- Seat of a robot arm, on top of four posts. Datum: the arm's vertical axis at the seat's top face; x to the tail.
- Posts below: 40 × 40 mm profiles at x ±65, y ±140, with M8 threads 21 mm deep in their ends.
- Arm riser above: a spigot of 99.84 mm, 6 mm long, and four M8 screws on a 132 mm circle at 45°, whose tips reach 14 mm below the face.
- Nose bracket above: two M4 screws at x −80, y ±45.
- A long key must reach two M4 cap screws far below, at x 34, y ±102.
- The arm's cables come up through the middle.
- Load: 107 N·m held, 150 at peak, in any direction. The gun, 0.96 m out, may sag by 0.5 mm at most from this piece when held.
- Made 30 times a year.

Sag at the gun sets the thickness. With the arm out sideways, each pair of posts takes 107 / 0.28 = 382 N, and the plate bends like a beam 180 mm wide and 93 mm long from bolt to post. At 15 mm the gun drops about 0.2 mm. At 8 mm it would drop 1.3. Out ahead is worse: those pairs of posts stand only 130 mm apart and take 107 / 0.13 = 823 N, half of it on each post. Each post then bends its own strip of plate, 90 mm wide and 93 mm long. Riser and posts are screwed down flat and hold the strip's ends nearly level, so the gun drops about 0.3 mm, still inside the 0.5. The same 15 mm takes the full 14 mm of the arm screws, so they need no nuts.

The outline, 180 × 330 mm, covers the posts with 5 mm to spare all round. I mill it from 6061 plate, with the 100 mm pilot bore that centres the riser and lets the cables through. The post screws sit in counterbores 8.5 mm deep, which puts their heads just below the face. The nose bracket gets blind M4 threads, and two 10 mm holes let the key and the heads of the screws below pass.

CAD program (CadQuery, mm):

```python
"""Arm plate."""

import math
import cadquery as cq

LEAD = 0.5  # lead-in chamfer
PITCH = {4: 0.7, 8: 1.25}
TAP_DRILL = {4: 3.3, 8: 6.8}
CLEAR = {4: 4.5, 8: 9}
CAP_HEAD = {4: 7, 8: 13}
ARM_X = -220
ARM_PLATE = dict(length=180, width=330, thick=15, posts=(65, 140), pilot=100)
NOSE = dict(screws=(45, 457))
UNITS = {"Arm controller": ((-232, 0), (112, 190, 70))}
UNIT_FOOT = dict(access=10)
FOOT = dict(bolts=66)  # four M8 on a 132 circle


def four(x, y):
    return [(x, y), (-x, y), (-x, -y), (x, -y)]


NOSE_FEET = [(ARM_X - ARM_PLATE["length"] / 2 + 10, side * NOSE["screws"][0]) for side in (1, -1)]
(unit_x, unit_y), unit_size = UNITS["Arm controller"]
CONTROLLER_ACCESS = [
    (unit_x + unit_size[0] / 2 - 10, unit_y + side * (unit_size[1] / 2 + 7)) for side in (1, -1)
]

plate = (
    cq.Workplane("XY", origin=(0, 0, -ARM_PLATE["thick"]))
    .box(ARM_PLATE["length"], ARM_PLATE["width"], ARM_PLATE["thick"], centered=(True, True, False))
    .edges("|Z").fillet(8)
    .faces(">Z").workplane(origin=(0, 0, 0))
    .hole(ARM_PLATE["pilot"])
    .faces(">Z").edges().chamfer(LEAD)
)

# Access to the controller's screws, the post screws and the M8 threads for the foot
plate = (
    plate.faces(">Z").workplane(origin=(0, 0, 0))
    .pushPoints([(x - ARM_X, y) for x, y in CONTROLLER_ACCESS])
    .hole(UNIT_FOOT["access"])
    .faces(">Z").workplane(origin=(0, 0, 0))
    .pushPoints(four(*ARM_PLATE["posts"]))
    .cboreHole(CLEAR[8], CAP_HEAD[8] + 1, 8.5)
    .faces(">Z").workplane(origin=(0, 0, 0))
    .polarArray(FOOT["bolts"], 45, 360, 4)
    .hole(8)
)

# Blind M4 threads for the nose, with their drill points
thread = 9
r = TAP_DRILL[4] / 2
depth = thread + math.ceil(6 * PITCH[4]) / 2
tapped = (
    cq.Workplane("XZ")
    .polyline([
        (0, 0),
        (2, 0),
        (2, -thread),
        (r, -thread),
        (r, -depth),
        (0, -depth - r / math.tan(math.radians(59))),
    ])
    .close()
    .revolve(360, (0, 0, 0), (0, 1, 0))
)
for x, y in NOSE_FEET:
    plate = plate.cut(tapped.translate((x - ARM_X, y, 0)))

result = plate
```
